Design the housing that directs water at a small turbine in a pool cleaner. The origin is the turbine's centre, x along its shaft, y rearward, z up, in mm.

The rotor is 76 across with blades 14 wide, cupped between radius 22 and 38, and a hub 16 wide. Its shaft leaves on both sides inside 14.5 mm spacers. The deck lies at z −8, with an opening of 19 × 81 under the rotor and ST4.2 screw bosses at (17.5, −28), (17.5, 28) and (−17.5, −35.5). A bearing housing's foot, 9 wide, stands at x −20 and reaches y ±29.5.

A soft hose, 8 bore and 12 outside, comes from the rear at z 32 and ends at y 44. It brings 2.2 bar, 3.3 at worst, and the turbine may use 10 l/min. Spent water has to get away freely. The whole thing runs submerged in chlorinated water. 40,000 a year.

At 2.2 bar water leaves a nozzle at 21 m/s. A 3 mm bore passes 7.1 mm² × 21 m/s = 8.9 l/min before losses, inside the 10 allowed. The nozzle is moulded into the cover, so its height over the blades cannot shift: it fires forward at z 32, into the cups. Behind it the passage widens toward a barbed tail for the hose.

The drum leaves about 2.5 mm around the rotor and over 2 mm beside the blades. Its underside is open to the deck, and arched notches pass the spacers with 1 mm to spare. Water leaves both ways, so no shaft seal is needed.

Three tabs, 3 mm thick, take the screws. The one at y −35.5 just passes the end of the bearing's foot.

It is injection moulded in ASA. The drum's walls are about 2.5 mm and the hose tail's about 1.3. Round the 3 mm bore the shank is 4.6 mm thick; it cools slowest there and may sink a little on the outside. One slide forms the drum's inside from below and another the straight nozzle passage from the rear.

The part in FreeCAD (millimetres):

```python
"""Turbine cover."""

from math import radians, sin, tan
import FreeCAD as App
import Part
from FreeCAD import Vector

WALL = 2.5
CLEAR = 4.6
TYRE_D = 160
AXLE_Z = TYRE_D / 2
JET_R = 32
DRUM_R, DRUM_W, DRUM_SCREWS = 43, 24, [(17.5, -28), (17.5, 28), (-17.5, -35.5)]
FOOT = 3
SPACER_D = 14.5
DECK_Z = 72
HOSE = (8, 12)
BARB_L = 15
DRUM_BARB = 44
NOZZLE = {"thrust": 3.2, "venturi": 3.5, "turbine": 3, "sweep": 3}


def slope(degrees):
    return tan(radians(degrees))


def turned(profile, origin):
    """A profile of (radius, y) revolved about the Y direction through the origin."""
    points = [origin + Vector(r, y, 0) for r, y in profile]
    face = Part.Face(Part.makePolygon(points + points[:1]))
    return face.revolve(origin, Vector(0, 1, 0), 360)


def corner_arc(before, corner, after, radius):
    """The arc that rounds a corner between its two neighbours."""
    a = (before - corner).normalize()
    b = (after - corner).normalize()
    half = a.getAngle(b) / 2
    reach = radius / tan(half)
    middle = corner + (a + b).normalize() * (radius / sin(half) - radius)
    return Part.Arc(corner + a * reach, middle, corner + b * reach)


def rounded_face(corners, radius):
    """A face that starts with its two base corners, with its third and last corners rounded."""
    right = corner_arc(corners[1], corners[2], corners[3], radius)
    left = corner_arc(corners[-2], corners[-1], corners[0], radius)
    base = Part.makePolygon([left.EndPoint, corners[0], corners[1], right.StartPoint])
    top = Part.makePolygon([right.EndPoint] + corners[3:-1] + [left.StartPoint])
    return Part.Face(Part.Wire(base.Edges + [right.toShape()] + top.Edges + [left.toShape()]))


def arch(corners, radius, half):
    """A closed (y, z) outline with its top corners rounded, thickened to both sides."""
    face = rounded_face([Vector(-half, y, z) for y, z in corners], radius)
    return face.extrude(Vector(2 * half, 0, 0))


def barb(hose, origin, back):
    """A hose tail, with a shank that runs back into its body."""
    r = hose[0] / 2 + 0.1
    return turned([(0, -back), (r + 2, -back), (r + 2, -0.2), (r, 0), (r, BARB_L - 4), (r + 0.4, BARB_L - 4), (r - 0.3, BARB_L), (0, BARB_L)], origin)


def drum_room():
    sole, r = DECK_Z - AXLE_Z, DRUM_R - WALL
    height = DRUM_R + 10
    low = (DRUM_W - 4.4) / 2
    high = low - height * slope(0.6)
    outline = [(-low, sole), (low, sole), (high, sole + height), (-high, sole + height), (-low, sole)]
    face = Part.Face(Part.makePolygon([Vector(x, -r - 0.5, z) for x, z in outline]))
    return face.extrude(Vector(0, 2 * r + 1, 0)).common(
        arch([(-r - 0.3, sole), (r + 0.3, sole), (r - 0.7, r), (-r + 0.7, r)], r - 0.5, DRUM_W)
    )


def drum_notch():
    sole, w = DECK_Z - AXLE_Z, SPACER_D / 2 + 1
    return arch([(-w - 0.5, sole), (w + 0.5, sole), (w, w), (-w, w)], w - 0.3, DRUM_W / 2)


def drum_nozzle():
    r, tip = NOZZLE["turbine"] / 2, DRUM_BARB + BARB_L
    return turned([(0, 20), (r, 20), (r, 32), (2.6, 36), (2.85, tip), (0, tip)], Vector(0, 0, JET_R))


# The origin is the turbine's centre
sole, tab = DECK_Z - AXLE_Z, DRUM_SCREWS[0][0]
roof = [(0, sole + FOOT + tab * slope(0.55) - 0.02), (2 * tab, sole + FOOT - tab * slope(0.55) - 0.02), (2 * tab, sole)]
outline = roof + [(-x, z) for x, z in roof[:0:-1]] + roof[:1]
envelope = Part.Face(Part.makePolygon([Vector(x, -DRUM_R, z) for x, z in outline])).extrude(Vector(0, 2 * DRUM_R, 0))
blanks, holes = [], []
for x, y in DRUM_SCREWS:
    blanks.append(Part.makeBox(tab, 10, FOOT + 1, Vector(min(x, 0), y - 5, sole)))
    blanks.append(Part.makeCylinder(5, FOOT + 1, Vector(x, y, sole)))
    holes.append(Part.makeCylinder(CLEAR / 2, FOOT + 3, Vector(x, y, sole - 1)))
tabs = blanks[0].multiFuse(blanks[1:]).cut(holes).common(envelope)

# Half of the drum's section, with rounded rims
w = DRUM_W / 2
section = rounded_face(
    [Vector(-w, 0, 0), Vector(w, 0, 0), Vector(w, DRUM_R, 0), Vector(0, DRUM_R + 0.3, 0), Vector(-w, DRUM_R, 0)],
    2.5,
)
half_skirt = section.extrude(Vector(0, 0, sole))
skirt = half_skirt.fuse(half_skirt.mirror(Vector(0, 0, 0), Vector(0, 1, 0)))

result = (
    section.revolve(Vector(0, 0, 0), Vector(1, 0, 0), 180)
    .fuse(skirt)
    .fuse(barb(HOSE, Vector(0, DRUM_BARB, JET_R), 24))
    .fuse(tabs)
    .cut(drum_room())
    .cut(drum_notch())
    .cut(drum_nozzle())
    .removeSplitter()
)
Part.show(result)
```
